Eight suction cups hold a pane of up to 800 kg on a frame. Two parallel rails are the frame's backbone. Places are along the rail from its middle.

- Each end butts against a 70 mm square sleeve centred at 605 mm.
- Cross members meet its inner side at 160 and 440 mm, and cup posts its outer side at 215 mm.
- A centre plate lies on its back out to 180 mm and carries the frame.
- With the pane flat, each half of a rail takes 0.98 kN at 605 mm and 0.98 kN at 215 mm, square to the pane. The load at 215 mm acts 235 mm outside the rail, so it also twists it.
- Clips for vacuum tubes need M8 threads at 517 and 552 mm to each side, on the inner and outer sides.
- Section: up to 70 mm square. Weight at this place costs lifting capacity.
- 400 a year.

Bending and twist together, at low weight, call for a closed section. I take stock square tube in S355, 60 x 60 x 4 mm; its flat sides let posts and cross members butt on without shaping.

At the centre plate's edge the two loads give 0.98 x (0.425 + 0.035) = 0.45 kN m. On a section modulus of about 15 cm3 that is 30 MPa. The margin serves the twist, off-centre panes and knocks, and the end sinks by only about 0.3 mm.

The sleeves fix the length: 2 x (605 - 35) = 1,140 mm, with square saw cuts. Four holes go through both walls and are tapped M8. Three turns of thread in a 4 mm wall are enough for tube clips, and the holes lie near the ends, where bending is small.

The model, in FreeCAD:

```python
"""Rail."""

import FreeCAD as App
import Part
from FreeCAD import Vector

TUBE_R = 2  # corner radius of hollow sections, in walls
CUP_COLUMNS = (-605, -215, 215, 605)
FRAME_TUBE = 60
FRAME_WALL = 4
SLEEVE = (70, 4.5, 76)  # size, wall, length
RAIL_SCREWS = (-552, -517, 517, 552)
X = Vector(1, 0, 0)


def centred(width, height, radius, v0, v1):
    """A bar along Y with rounded long edges, centred on the Y axis."""
    bar = Part.makeBox(width, v1 - v0, height, Vector(-width / 2, v0, -height / 2))
    long_edges = [e for e in bar.Edges if abs(e.tangentAt(e.FirstParameter).y) > 0.9]
    return bar.makeFillet(radius, long_edges)


def bore(diameter, start, way, length):
    return Part.makeCylinder(diameter / 2, length, start, way)


RAIL_HALF = CUP_COLUMNS[-1] - SLEEVE[0] / 2


def frame_tube(v0, v1):
    """Square tube along Y."""
    inside = FRAME_TUBE - 2 * FRAME_WALL
    outer = centred(FRAME_TUBE, FRAME_TUBE, TUBE_R * FRAME_WALL, v0, v1)
    inner = centred(inside, inside, (TUBE_R - 1) * FRAME_WALL, v0, v1)
    return outer.cut(inner)


part = frame_tube(-RAIL_HALF, RAIL_HALF)
for s in RAIL_SCREWS:
    part = part.cut(bore(8, Vector(-FRAME_TUBE, s, 0), X, 2 * FRAME_TUBE))

result = part
Part.show(result)
```
